This is the body of a round metal-detector head that sweeps close above the soil. It may contain no metal apart from the windings. Production is 20 a year, without moulds.

Datum: the ring's centre on its underside.

- **Transmit winding:** a potted bundle 9.6 mm wide and 15 mm high, at a mean radius of 171 mm, put in from below and then covered. Its 4.5 mm lead leaves at the rear, 13.5 mm up.
- **Receive winding:** an 8 mm hose tied round the outside, with an inner diameter of 362 mm.
- **Hinge lug:** stands at the centre. Its tenon is 12 mm thick, 40 mm long fore and aft, and 14 mm deep. Its foot, 56 mm long, rests on top, 20 mm above the datum.

The hinge slips at 3 Nm, which limits the load on the head. Expect wet grass and stones.

I route the ring from ABS plate, underside up, because nearly all its features open downward. ABS also glues well, which suits the cover and the lug.

The rim is 20 mm wide and 20 mm high, with an outer radius of 181 mm, so the hose lies against it. A groove 10 mm wide and 17 mm deep takes the winding and leaves a 3 mm roof and 5 mm side walls. Its mouth widens to 15 mm for the first 2 mm, as a ledge for a glued cover. A 5.5 mm hole at the rear lets the lead out.

One bar, 22 mm wide, crosses the ring fore and aft and carries the lug. Its mortise is 49 mm long with 4.2 mm corners, which leaves 40.6 mm of straight side for the 40 mm tenon. Beside it stand two walls of 4.9 mm. Even without the glued lug, 3 Nm bends them with under 5 MPa.

The model, in OpenSCAD:

```openscad
// Coil ring.

$fn = 240;

COIL_R = 181;
COIL_W = 20;
COIL_H = 20;
COIL_BAR_W = 22;
COIL_GROOVE = [10, 17];  // wide, deep
COIL_COVER = [15, 2];
LUG_T = 12;
LUG_TENON = [40, 14];
COIL_LEAD_Z = 13.5;

COIL_MID = COIL_R - COIL_W / 2;
BAR_FILLET = 8;
MORTISE_R = 4.2;
LEAD_D = 5.5;
eps = 0.01;

module band(width) {
    difference() {
        circle(COIL_MID + width / 2);
        circle(COIL_MID - width / 2);
    }
}

// ring and crossbar, with rounded corners where they meet
module face() {
    difference() {
        circle(COIL_R);
        offset(r = BAR_FILLET) offset(delta = -BAR_FILLET)
            difference() {
                circle(COIL_R - COIL_W);
                square([COIL_BAR_W, 2 * COIL_MID], center = true);
            }
    }
}

module groove(size) {
    translate([0, 0, -eps])
        linear_extrude(size[1] + eps)
            band(size[0]);
}

// mortise for the lug
module mortise() {
    translate([0, 0, -eps])
        linear_extrude(COIL_H + 2 * eps)
            offset(r = MORTISE_R)
                square([LUG_T + 0.2 - 2 * MORTISE_R,
                        LUG_TENON[0] + 9 - 2 * MORTISE_R], center = true);
}

// hole for the lead, through the outer wall into the groove
module lead_hole() {
    translate([0, COIL_R + eps, COIL_LEAD_Z])
        rotate([90, 0, 0])
            cylinder(d = LEAD_D, h = (COIL_W - COIL_GROOVE[0]) / 2 + 1 + eps, $fn = 96);
}

difference() {
    linear_extrude(COIL_H) face();
    groove(COIL_GROOVE);
    groove(COIL_COVER);
    mortise();
    lead_hole();
}
```
